Batteries and plugs sit behind the long sides of a rental vehicle's equipment box. Each side needs a cover that a technician takes off many times a week, without tools.

- The opening is 66 mm high, between floor and deck. The floor's edge runs straight for 314 mm along the side. The deck's edge starts from the same corners but slants outward, and overhangs the floor's by 32 mm in the middle.
- Two pillars behind it have M4 threads at mid-height, 142 mm either side of the centre. Their faces lie 3 mm inside the floor's edge.
- The cover may stand no more than 1 mm proud of the floor's edge.
- A fuse holder lies 1 mm behind the pillar faces, 36 mm from the centre. A 20 N push by hand must not press the cover on it.
- Black, to match the box, and free of sharp edges.
- 300 a year.

A push of 20 N in the middle of a 284 mm span decides the thickness. In 3 mm aluminium the cover bends 20 × 284³ / (48 × 69,000 × 147) = 0.9 mm, just short of the fuse holder. A 2 mm sheet would bend 3.2 mm and touch. Three millimetres also brings the outside flush with the floor's edge, under the deck's overhang.

So it is a flat plate of 6061-T6, laser-cut, 314 × 65.2 mm. The height leaves 0.4 mm above and below, so it drops in without jamming. Corners are rounded 1 mm. Laser and milling cutter leave the edges of both faces square, which the brief rules out: all of them, with those of the holes and grooves, are broken 0.4 mm before the plate is anodised black.

Two 4.5 mm holes take knurled thumb screws into the pillars, which need no tool. Six shallow grooves, 8 wide and 1 deep, are milled near the ends. The middle pair is shorter, so the 10 mm screw heads seat on a flat face. The grooves stay away from mid-span, where the bending is greatest.

The model, in CadQuery:

```python
"""Side cover."""

import cadquery as cq

CLEAR = {3: 3.4, 4: 4.5, 5: 5.5, 6: 6.6, 8: 9, 10: 11}  # ISO 273, medium
BREAK = 0.4  # broken edges and lead-ins
BOX_H = 66
SIDE_X = 157
COVER_T = 3
COVER_GAP = 0.4
PILLAR_X = 142
GROOVE_W, GROOVE_DEPTH = 8, 1
COVER_GROOVES = [((104, -18), (144, -18)), ((104, 0), (128, 0)), ((104, 18), (144, 18))]

cover = (
    cq.Workplane("XY")
    .box(2 * SIDE_X, BOX_H - 2 * COVER_GAP, COVER_T, centered=(True, True, False))
    .edges("|Z")
    .fillet(1)
)

for a, b in COVER_GROOVES:
    middle = (a[0] + b[0]) / 2
    grooves = (
        cq.Workplane("XY", origin=(0, 0, COVER_T))
        .pushPoints([(-middle, a[1]), (middle, a[1])])
        .slot2D(b[0] - a[0] + GROOVE_W, GROOVE_W)
        .extrude(-GROOVE_DEPTH)
    )
    cover = cover.cut(grooves)

cover = (
    cover.faces(">Z")
    .workplane(origin=(0, 0, COVER_T))
    .pushPoints([(-PILLAR_X, 0), (PILLAR_X, 0)])
    .hole(CLEAR[4])
)
cover = cover.faces("<Z or >Z").edges().chamfer(BREAK)  # with the mouths of holes and grooves

result = cover
```
